In the open yard of an electrolyser plant stands an oil-filled transformer. It needs a base that lifts its steel floor out of standing rainwater. Positions are in mm from the middle of the tank, x along it and y toward its cables.

- The tank is 2,000 × 1,000, has a flat floor and weighs 9 t with oil. It stands by its weight alone.
- A sheet-steel cable box, open below, adjoins the tank at x ±410, y 500 to 920. Its edges end on the base.
- From the box, 24 cables drop into a duct in the slab. They fill x ±299, y 540 to 890.
- A thermometer cable, Ø6, goes down at (−1,020, 850), and an earth cable of 95 mm² at (−670, 580).
- A kerb stands at x 1,530.
- Plants built: 20 a year, with one base each.

Nine tonnes on 2 m² make 44 kPa, which is little for concrete. The base is therefore a plain poured block, 3,110 × 1,920 and 185 high, and the height keeps the tank's floor above rainwater on the slab. It ends 120 short of the kerb.

The main opening, 760 × 370, leaves the cables 10 free at front and back and 81 at each side. It stays inside the cable box, which covers it against rain. Behind the opening only 30 of concrete remains. That strip carries nothing but the edge of the box, and must be handled with care when the shuttering comes off.

A hole 50 square passes the thermometer cable, and a sleeve of Ø40 the earth cable. Both lie outside the box, and left open they would let rain from the flat top run down into the duct. Once the cables are laid, both are therefore plugged round them with duct sealant, 50 deep on a foam backing and domed above the top. The outer edges of tank and box get an unbroken bead of polyurethane sealant where they meet the base, since water that creeps under the tank would also reach the main opening, 30 behind it. The bead fills the corners between tank and box. Along the back of the box it lies on the chamfer, which starts right at the sheet's edge. Plugs and bead are site work and leave the block's shape as it is; a cable that is replaced needs a new plug.

There are no anchor holes, since the tank stands by its weight. A chamfer of 10 breaks the top edges.

CAD program (CadQuery, mm):

```python
"""Transformer plinth.

The origin is the block's bottom corner, at x -1700, y -990 from the middle of the tank.
The constants are the plant's coordinates, in which the middle of the tank lies at (2190, 10520).
On site the thermometer's hole and the earth sleeve are plugged round their cables with duct sealant,
and a bead of sealant closes the outer edges of tank and cable box against the block.
"""

import cadquery as cq

FLOOR = 400
TRANSFORMER_PLINTH = (490, 3600, 9530, 11450, 585)
POWER_DUCT_Y = 11235
RISERS = {  # x, y, length and width of the ways up from the ducts
    "transformer": (2190, POWER_DUCT_Y, 760, 370), "thermometer": (1170, POWER_DUCT_Y + 135, 50, 50)}
EARTH_SLEEVES = {  # where each bond goes down to the site's earth grid
    "transformer": (1520, 11100)}
SLEEVE_D = 40

x0, x1, y0, y1, top = TRANSFORMER_PLINTH

result = (
    cq.Workplane("XY")
    .box(x1 - x0, y1 - y0, top - FLOOR, centered=False)
    .faces(">Z").edges().chamfer(10)
)

for x, y, length, width in RISERS.values():
    riser = cq.Workplane("XY").center(x - x0, y - y0).rect(length, width).extrude(FLOOR)
    result = result.cut(riser)

sleeves = (
    cq.Workplane("XY")
    .pushPoints([(x - x0, y - y0) for x, y in EARTH_SLEEVES.values()])
    .circle(SLEEVE_D / 2)
    .extrude(FLOOR)
)
result = result.cut(sleeves)
```
